An SC plug's inner frame must pass 100 N of cable pull and 9 N of spring force to the adapter's side catches; 400,000 a year, in dry or damp rooms. Distances run back from the catch plane. The adapter needs a 4.8 to 4.9 bore down to the plane (corner R0.85 at most), a nose 5.5 wide, lands 6.7 across ending at the plane and 5.2 grooves behind. A 2.499 ferrule sits in a hexagonal carrier, 3.6 across flats, resting at 0.6 and sliding back 2.0. A metal body snaps in from behind: flats 3.94 apart at its ears, which are 5.5 across, 2.8 high, 2.1 long, with pull faces at 14.0; its flange is at 16.6. A closed sleeve slides 2.4 outside: bore 5.7 square in front, its corners chamfered 1.0 at the top and 0.3 below, 7.0 wide from 2.3, opening 0.6° a side, with 4.1 high side windows for the lands, from 3.3 ahead of the plane to 2.8 behind it, and 2.8 high side notches that end at 5.4 and push the frame in.

The nose bore leaves side walls of only 0.33, and the rear must flex, so I mould the frame in unfilled flame-retardant PA6. The bore is a straight 4.83, which leaves room for damp swelling. Its floor lies on the catch plane, and its R0.85 corner thickens the wall under the lands.

A 0.6 wall with a 2.9 hole stops the carrier, which slides in a hexagon 3.8 across flats. Behind it, a round-ended gap splits the frame into two jaws that spring over the ears; the windows are 3.0 high and 0.3 longer than the ears, so these can go in past their faces. The sleeve then keeps the jaws shut.

Lugs 7.65 across take the sleeve's push. A shoulder at 4.7 ends its stroke together with the lands. Larger chamfers on the nose's top corners let the sleeve on one way only. The gate sits in a recess 0.4 deep, so its stub can't rub.

The part in FreeCAD (millimetres):

```python
"""Frame.

z runs back from the nose's front, 5.4 ahead of the catch plane (here the reference plane); the top is +y.
Sizes that end in _AT are measured back from the ferrule's tip, 7.4 ahead of that plane.
The grip is the outer sleeve, the hub is the ferrule's carrier, and the rear body is the metal body.
"""

import FreeCAD as App
import Part
from FreeCAD import Vector
from math import cos, radians, sin, tan

DRAFT = 0.6
SLOPE = tan(radians(DRAFT))
PLAY = 0.2
EDGE = 0.2
REFERENCE_AT = 7.4
HUB_AT = 8.0
HUB_AF = 3.6
HUB_TURN = 30
FRAME_AT, FRAME_L, FRAME_H, FRAME_W, FRAME_CHAMFER = 2.0, 21.7, 5.5, 6.8, 0.3
NOSE_W, RIDGE_W, RIDGE_L, RIDGE_H, GROOVE_W, GROOVE_L = 5.5, 6.7, 0.9, 3.9, 5.2, 1.8
LUG_W, LUG_H, LUG_L, LUG_LAND = 7.65, 2.6, 2.6, 0.8
KEY_CHAMFER = 1.0  # on the nose's top corners, so that the grip goes on one way only
NOSE_BORE, NOSE_R, FERRULE_HOLE, POCKET_R = 4.83, 0.85, 2.9, 0.6  # the bore is straight, with room to swell
NOSE_DEPTH = REFERENCE_AT - FRAME_AT  # its floor lies on the reference plane, clear of the adapter's sleeve holder
GATE_AT, GATE_SINK, GATE_RECESS_R = 7.6, 0.4, 1.0  # a recess in the underside keeps the gate's vestige off the grip
JAWS_AT, JAW_GAP, JAW_FLAT, JAW_FLANK = 12.5, 3.85, 2.8, 20  # the jaws' hollow faces guide the hub, the rear body and its ears in
OVERTRAVEL = 0.3  # the ears go in this much further to snap, and the spring draws them back
FRAME_END = FRAME_AT + FRAME_L
EAR_AT = 21.4
EAR_H = 2.8
EAR_LEAD = 1.6
EAR_LAND = 0.5
EAR_R = 0.5
GRIP_AT = 2.1
GRIP_H = 7.3
GRIP_TRAVEL = 2.4
NOTCH_TO = 10.7
WINDOW_R = 0.4
WIDE_FROM = 7.6  # back from the grip's front, where the grip's bore widens for the frame's jaws

X, Y, Z = Vector(1, 0, 0), Vector(0, 1, 0), Vector(0, 0, 1)


def outline(corners, z):
    """The closed wire through those (x, y) corners at that z."""
    points = [Vector(x, y, z) for x, y in corners]
    return Part.makePolygon(points + points[:1])


def edges_along(shape, axis):
    """The shape's edges that are parallel to that axis."""
    return [e for e in shape.Edges if e.tangentAt(e.FirstParameter).cross(axis).Length < 1e-6]


def both_sides(depth, *corners):
    """A block of that (x, z) outline, centred along y, and its mirror image."""
    points = [Vector(x, -depth / 2, z) for x, z in corners]
    block = Part.Face(Part.makePolygon(points + points[:1])).extrude(Y * depth)
    return block.fuse(block.mirror(Vector(0, 0, 0), X))


def rounded_pair(height, radius, *corners):
    """Two mirrored blocks of that (x, z) outline, their rear corners rounded as seen from the side."""
    pair = both_sides(height, *corners)
    rear = max(z for x, z in corners)
    return pair.makeFillet(radius, [e for e in edges_along(pair, X) if e.CenterOfMass.z > rear - 1e-6])


def drafted_section(width, height, corner, top_corner=None):
    """The corners of a chamfered rectangle whose top and bottom fall away from the parting at x = 0."""
    x, y = width / 2, height / 2 - SLOPE * width / 2
    run, rise = cos(radians(DRAFT)), sin(radians(DRAFT))
    top = top_corner or corner
    side = [
        (x - run * corner, -y - rise * corner),
        (x, -y + corner),
        (x, y - top),
        (x - run * top, y + rise * top),
    ]
    return [*side, (0, height / 2), *[(-u, v) for u, v in reversed(side)], (0, -height / 2)]


def guide_size(at):
    """The width and height that slide in the grip's tapered bore at that place."""
    return FRAME_W + 2 * SLOPE * (at - GRIP_AT - WIDE_FROM), FRAME_H + 2 * SLOPE * (at - GRIP_AT)


def jaw_section(at, height):
    """The room between the frame's jaws: two flats, and flanks that lean in above and below them."""
    x = JAW_GAP / 2 + SLOPE * (at - JAWS_AT)
    edge = x - (height - JAW_FLAT) / 2 * tan(radians(JAW_FLANK))
    side = [(edge, -height / 2), (x, -JAW_FLAT / 2), (x, JAW_FLAT / 2), (edge, height / 2)]
    return [*side, *[(-u, -v) for u, v in side]]


def frame_nose_bore():
    """The room for the adapter's sleeve holder, and the ferrule's hole."""
    ferrule_hole = Part.makeCylinder(FERRULE_HOLE / 2, HUB_AT - FRAME_AT)
    bore = Part.makeCylinder(NOSE_BORE / 2, NOSE_DEPTH)
    floor_edges = [e for e in bore.Edges if e.CenterOfMass.z > NOSE_DEPTH - 1e-6]
    return bore.makeFillet(NOSE_R, floor_edges).fuse(ferrule_hole)


def frame_rear_bore():
    """The hub's hexagon pocket, and the round-ended gap between the jaws."""
    root = JAWS_AT - FRAME_AT
    section = jaw_section(JAWS_AT, GRIP_H)
    gap = Part.makeLoft([outline(section, root), outline(jaw_section(FRAME_END, GRIP_H), FRAME_L)], True, True)
    half = Part.Face(outline([(0, -GRIP_H / 2), *section[:4], (0, GRIP_H / 2)], root))
    round_end = half.revolve(Vector(0, 0, root), Y, 180)
    hub_r = (HUB_AF + PLAY) / 2 / cos(radians(30))
    turns = [radians(HUB_TURN + 60 * i) for i in range(6)]
    hexagon = outline([(hub_r * cos(a), hub_r * sin(a)) for a in turns], HUB_AT - FRAME_AT)
    pocket = Part.Face(hexagon).extrude(Z * (JAWS_AT - HUB_AT))
    pocket = pocket.makeFillet(POCKET_R, edges_along(pocket, Z))
    return gap.fuse(round_end).fuse(pocket)


nose, wide, groove, lug = NOSE_W / 2, RIDGE_W / 2, GROOVE_W / 2, LUG_W / 2
ridge, lug_end = REFERENCE_AT - FRAME_AT, GRIP_AT + NOTCH_TO - FRAME_AT
shoulder = GRIP_AT + WIDE_FROM + GRIP_TRAVEL - FRAME_AT  # with the ridges, it ends the grip's stroke
shoulder_w, shoulder_h = guide_size(FRAME_AT + shoulder)

# nose
frame = Part.makeLoft(
    [
        outline(drafted_section(NOSE_W, guide_size(FRAME_AT)[1], FRAME_CHAMFER, KEY_CHAMFER), 0),
        outline(drafted_section(NOSE_W, shoulder_h, FRAME_CHAMFER, KEY_CHAMFER), shoulder),
    ],
    True,
    True,
)

# the jaws widen with the grip's bore, which keeps them shut
jaws = Part.makeLoft(
    [
        outline(drafted_section(shoulder_w, shoulder_h, FRAME_CHAMFER), shoulder),
        outline(drafted_section(guide_size(FRAME_END)[0], shoulder_h, FRAME_CHAMFER), FRAME_L),
    ],
    True,
    True,
)
frame = frame.fuse(jaws)

# ridges and grooves for the adapter's catches
frame = frame.fuse(
    both_sides(RIDGE_H, (nose - EDGE, ridge - RIDGE_L), (wide, ridge - RIDGE_L), (wide, ridge), (nose - EDGE, ridge))
)
frame = frame.cut(
    both_sides(2 * FRAME_H, (groove, ridge), (nose, ridge), (nose, lug_end - LUG_L), (groove, ridge + GROOVE_L))
)

# lugs that the grip snaps over, and pushes on to plug in; the jaws under them give a little
frame = frame.fuse(
    rounded_pair(LUG_H, WINDOW_R - PLAY / 2, (nose, lug_end - LUG_L), (lug, lug_end - LUG_LAND), (lug, lug_end), (nose, lug_end))
)

# windows for the rear body's ears
window_l = EAR_LAND + EAR_LEAD + OVERTRAVEL
windows = Part.makeBox(
    2 * FRAME_W, EAR_H + PLAY, window_l,
    Vector(-FRAME_W, -(EAR_H + PLAY) / 2, EAR_AT - FRAME_AT - window_l),
)
windows = windows.makeFillet(EAR_R + PLAY / 2, edges_along(windows, X))
frame = frame.cut(windows)

# recess for the gate
gate_centre = Vector(0, GATE_SINK - GATE_RECESS_R - guide_size(GATE_AT)[1] / 2, GATE_AT - FRAME_AT)
gate_end_r = GATE_RECESS_R + SLOPE * FRAME_W
gate = Part.makeCone(GATE_RECESS_R, gate_end_r, FRAME_W, gate_centre, X).fuse(
    Part.makeCone(GATE_RECESS_R, gate_end_r, FRAME_W, gate_centre, -X)
)
frame = frame.cut(gate)

frame = frame.cut(frame_nose_bore()).cut(frame_rear_bore())

result = frame.removeSplitter()
Part.show(result)
```
